Air drives the fingers of this training glove. Your part is the short link of the chain on a finger's back: it must push with about 16 N at 100 kPa, and lengthen easily.

It sits between two holders whose faces are 9.5 apart at rest and about 19 in a fist, where they also tilt by some 30° to each other. Each face has a barb in a groove, on the same axis: shank 11, ridge 11.4, groove outside 13 and 2.5 deep. The ridge stands 0.4 out from the face, and the barb's nose 1.6. The joint has to seal without glue, from -55 to +120 kPa, and stay on when vacuum pulls with 13 N. The cloth lies 9.5 below the axis and must not be rubbed.

It works next to a warm hand, for some 210,000 strokes. 210,000 pieces a year. The shop moulds plastics and rubber, and blows only polyethylene.

A push of 16 N at 100 kPa needs 160 mm². Crests of 17 outside and roots of 10.6 inside average 13.8 across, which gives 150 mm² and so 15 N. That is 1 N short, so the crests must grow to 18: 14.3 across, 161 mm² and 16 N. As drawn the crests stay 1 mm off the cloth; at 18 they keep 0.5 mm, which has to be tried under pressure.

Four folds at 2.5 make 10 mm between the end roots, so each root lies 0.25 inside its holder's face. In a fist each fold opens to about 4.9 on the axis, and to about 6 at the crests on the side away from the finger, as 30° over four folds adds 1.1 there. The wall is 0.6, thin enough to bend rather than stretch, and the folds are rounded. I estimate 40% strain at 4.9 and, in proportion to the opening, nearly 60% at 6; the life has to be tested.

Each end is a thick neck, 13.08 outside and 10.6 inside. Stretched over the 11 shank, it is squeezed by about 17% in the groove. A 0.3 chamfer leads it in.

It is injection-moulded in TPE round a core, which sets both faces of the neck in steel. The bore has to stretch from 10.6 to 15.8 as the part is stripped off, 49%, which a soft TPE allows. Crests of 18 make that 16.8 and 58%, still far below what tears it.

The part in build123d (millimetres):

```python
"""Short bellows."""

import math
from build123d import *

CREST_D = 17
FOLD = 2.5
BELLOWS_FOLDS = {"Short bellows": 4, "Long bellows": 6}
BELLOWS_BORE, SKIN = 10.6, 0.6  # the bore stretches by 49% as it is stripped off its core
ROOT_D = BELLOWS_BORE + 2 * SKIN
FOLD_R = FOLD / 4
NECK_D, NECK_L, LEAD_IN = 13.08, 1.85, 0.3  # the thick neck at each end of a bellows, beyond its last root


def sin(a):
    return math.sin(math.radians(a))


def cos(a):
    return math.cos(math.radians(a))


def turned(profile):
    """A solid about Z through (radius, z), closed along the axis."""
    with BuildPart() as part:
        with BuildSketch(Plane.XZ) as section:
            Polygon(*profile, (0, profile[-1][1]), (0, profile[0][1]), align=None)
        revolve(section.sketch, axis=Axis.Z)
    return part.part


def flank(r, out):
    """Arc, line and arc (radius, along) from a root up to a crest, on the face that lies so far out from the middle of the wall."""
    low, high = (ROOT_D - SKIN) / 2 + r, (CREST_D - SKIN) / 2 - r
    arc = lambda x, z, size, *angles: [(x + size * cos(a), z + size * sin(a)) for a in angles]
    root, crest = arc(low, -r, r - out, 180, 135, 90), arc(high, r, r + out, -90, -45, 0)
    return [root, [root[-1], crest[0]], crest]


def revolved(runs):
    with BuildPart() as part:
        with BuildSketch(Plane.XZ) as section:
            with BuildLine():
                for run in runs:
                    ThreePointArc(*run) if len(run) == 3 else Line(*run)
                Polyline(runs[-1][-1], (0, runs[-1][-1][1]), (0, runs[0][0][1]), runs[0][0])
            make_face()
        revolve(section.sketch, axis=Axis.Z)
    return part.part


def folds(count, out, past=0):
    """The outside or inside of a straight bellows, whose first root lies at z = 0."""
    rise = [[(r, z + FOLD_R) for r, z in run] for run in flank(FOLD_R, out)]
    fall, root = [[(r, FOLD - z) for r, z in run[::-1]] for run in rise[::-1]], rise[0][0][0]
    runs = [[(r, z + k * FOLD) for r, z in run] for k in range(count) for run in rise + fall]
    return revolved([[(root, -NECK_L - past), (root, 0)], *runs, [(root, count * FOLD), (root, count * FOLD + NECK_L)]])


def bellows(outside, inside, end):
    """Folds between two thick necks; end is the place of the last root."""
    neck = turned([(NECK_D / 2 - LEAD_IN, -NECK_L), (NECK_D / 2, LEAD_IN - NECK_L), (NECK_D / 2, FOLD_R)])
    with BuildPart() as part:
        add(outside)
        with Locations(Location(), end * Rot(180, 0, 0)):
            add(neck)
        add(inside, mode=Mode.SUBTRACT)
    return part.part


count = BELLOWS_FOLDS["Short bellows"]

result = bellows(folds(count, SKIN / 2), folds(count, -SKIN / 2), Pos(0, 0, count * FOLD))
```
